A right foot shell in a powered ankle brace needs an outsole for treadmill walking by a wearer of up to 100 kg, indoors. Six are made a year. Measured from the ankle axis, the shell's underside lies 95 mm below and is flat from 20 mm behind to 170 ahead, then turns up on a radius of 85 at the heel and 200 at the toe, ending 59 behind and 226 ahead; the forefoot's widest point on the shell, 55 mm either side of the middle at the ball, 146 ahead, must not be exceeded, or the feet would catch. The shell's toe end is slotted from 172 ahead so that it bends with the toes, and the sole has to follow it.

Grip, some cushioning and easy bending at the toes call for a soft sheet, so I take 8 mm EVA soling. At heel strike 1,000 N may land on a patch of perhaps 50 × 60 mm, which is 0.33 MPa.

The sole is one flat blank, 290 mm long, 108 wide at the ball and 80 at the heel, with its edge cut square to the sheet. Half the width is 54 mm, so it stays inside the forefoot's widest point. Warmed, it is bent to the shell's two radii and glued on, which spares any mould. The thickness is the same throughout, and under the slotted toe plate the soft foam bends with it. The outline is rounded toward the big toe, on the inner side.

The model, in CadQuery:

```python
"""Right sole."""

import math
import cadquery as cq

ANKLE_HEIGHT = 103
HEEL_LENGTH = 46
FOOTPLATE_Z = -95
TOE_SPRING, HEEL_RISE = (-170, 200), (20, 85)  # x where the footplate leaves the flat, radius
SOLE_T, SOLE_ROW = ANKLE_HEIGHT + FOOTPLATE_Z, (-228, -150, 54, 40, 62, 13, 14)


def quarter(center, x_radius, y_radius, start):
    """A quarter of an ellipse."""
    return cq.Edge.makeEllipse(x_radius, y_radius, cq.Vector(*center), angle1=start, angle2=start + 90)


def footprint(toe, ball, ball_w, heel_w, heel, big_toe, waist, heel_length=HEEL_LENGTH):
    """A left foot's outline."""
    seat = heel - heel_length
    along = [seat + (ball - seat) * k / 4 for k in range(5)]

    def flank(sign, pull):
        widths = (heel_w, heel_w, (heel_w + ball_w) / 2 - pull, ball_w, ball_w)
        return [cq.Vector(x, sign * w, 0) for x, w in zip(along, widths)]

    return cq.Wire.assembleEdges([
        quarter((seat, 0, 0), heel_length, heel_w, 0),
        cq.Edge.makeBezier(flank(1, waist)),
        quarter((ball, big_toe, 0), ball - toe, ball_w - big_toe, 90),
        quarter((ball, big_toe, 0), ball - toe, ball_w + big_toe, 180),
        cq.Edge.makeBezier(flank(-1, 0)[::-1]),
        quarter((seat, 0, 0), heel_length, heel_w, 270),
    ])


def rocker(low, high):
    """Seen from the side: the layer between two heights over the footplate's underside, turned up at toe and heel."""
    def bend(spring, height, angle):
        (start, radius), turn = spring, math.radians(angle)
        return (start + (radius - height) * math.sin(turn),
                FOOTPLATE_Z + radius - (radius - height) * math.cos(turn))

    return (
        cq.Workplane("XZ")
        .moveTo(*bend(TOE_SPRING, low, -25))
        .threePointArc(bend(TOE_SPRING, low, -12.5), bend(TOE_SPRING, low, 0))
        .lineTo(*bend(HEEL_RISE, low, 0))
        .threePointArc(bend(HEEL_RISE, low, 25), bend(HEEL_RISE, low, 50))
        .lineTo(*bend(HEEL_RISE, high, 50))
        .threePointArc(bend(HEEL_RISE, high, 25), bend(HEEL_RISE, high, 0))
        .lineTo(*bend(TOE_SPRING, high, 0))
        .threePointArc(bend(TOE_SPRING, high, -12.5), bend(TOE_SPRING, high, -25))
        .close()
        .extrude(80, both=True)
    )


def on_rocker(point, height, z):
    """Where the normal through a point of a flat blank, bent to the rocker at that height, meets the level z."""
    start, radius = TOE_SPRING if point.x < TOE_SPRING[0] else HEEL_RISE if point.x > HEEL_RISE[0] else (point.x, math.inf)
    turn = (point.x - start) / (radius - height)
    return cq.Vector(start + (FOOTPLATE_Z + radius - z) * math.tan(turn) if turn else start, point.y, z)


def layer(row, low, high):
    """A flat footprint bent to the footplate, its edge square to the sheet."""
    blank = footprint(*row)
    points = [blank.positionAt(k / 90) for k in range(90)]
    rims = [
        cq.Edge.makeSpline([on_rocker(p, (low + high) / 2, z) for p in points], periodic=True, parameters=list(range(91)))
        for z in (FOOTPLATE_Z - 12, FOOTPLATE_Z + 24)
    ]
    sheet = cq.Solid.makeLoft([cq.Wire.assembleEdges([rim]) for rim in rims], True)
    return cq.Workplane(obj=sheet).intersect(rocker(low, high))


def make_left_sole():
    return layer(SOLE_ROW, -SOLE_T, 0)


result = make_left_sole().mirror("XZ")
```
